Between a robot's skirt and its body is a gap of up to 28 mm, from 235 to 263 mm above the floor at the front, where the skirt is scooped out, and 252 to 268 at the rear, and one can see the batteries through it. Close the view at front and rear, and at the same place tie each pair of frame posts together.

The posts are 16 mm square and stand 244 mm apart, centre to centre. Each has an M5 thread in its outward face at 257 mm height. A shelf's bearer lies on the same faces from 279 mm up. The skirt's opening is 296 mm wide round the frame, and the body's above it is no smaller. The skirt's front edge normally stands 26 mm ahead of the posts' faces, and one can look in over it at up to 21 degrees downward. It can slide to within 8 mm of the posts' faces, and must touch neither your part nor its screw heads, which are 2.75 mm high.

The part has to come off quickly, since the batteries are lifted out past it. It only holds the posts' spacing when somebody leans on the robot. Indoor use, 60 a year.

One flat strip can be both tie and screen. It is laser-cut from 3 mm aluminium and powder-coated black, so that the gap reads as a shadow.

With 3 mm of plate and 2.75 mm of screw head it stands 5.75 mm off the posts, which leaves over 2 mm to the skirt at the end of its slide.

It is 272 mm long, 14 mm past each post's centre. That gives the holes a sound edge and leaves 12 mm to the skirt's opening at either end. It is 53 mm high, from 225 to 278 mm above the floor, so at the rear it covers the gap and is still in the way when one looks in at a slant.

The front decides how low it reaches. The skirt's edge is 23 mm ahead of the plate, and a look over it at 21 degrees drops by 23 x tan 21° = 9 mm on the way, from 235 to 226 mm. A plate with its holes at mid-height would be 42 mm high and end at 236 mm, and one could see up to 10 mm deep under it. So the lower edge is at 225 mm, 32 mm below the holes. The upper edge is only 21 mm above them, as it has to stay under the bearer. Upside down the plate would reach up to 289 mm and meet the bearer, so it can only be fitted the right way up.

Two 5.5 mm holes take one M5 screw per post. This fixes the posts' spacing but does not stiffen the frame against leaning sideways. In return, two screws free the way to a battery.

The model, in CadQuery:

```python
"""Waist plate."""

import cadquery as cq

POST_X = 122
ALU_T = 3
WAIST_H = 53
WAIST_RISE = 21  # from the screws to the upper edge, which stays under the shelf's bearer
CLEAR = {3: 3.4, 4: 4.5, 5: 5.5, 6: 6.6, 12: 12.5}


def make_waist_plate():
    """Ties two posts, and screens the gap between skirt and body.

    Drawn lying flat: x runs from post to post, y is height and z points away from the posts.
    The origin is midway between the screws, on the posts' faces, 257 mm above the floor.
    """
    return (
        cq.Workplane("XY")
        .box(2 * POST_X + 28, WAIST_H, ALU_T, centered=(True, True, False))
        .edges("|Z")
        .fillet(4)
        .translate((0, WAIST_RISE - WAIST_H / 2, 0))  # reaches lower than it rises, against a look over the skirt's front edge
        .faces(">Z")
        .workplane(origin=(0, 0, ALU_T))
        .pushPoints([(-POST_X, 0), (POST_X, 0)])
        .hole(CLEAR[5])
    )


result = make_waist_plate()
```
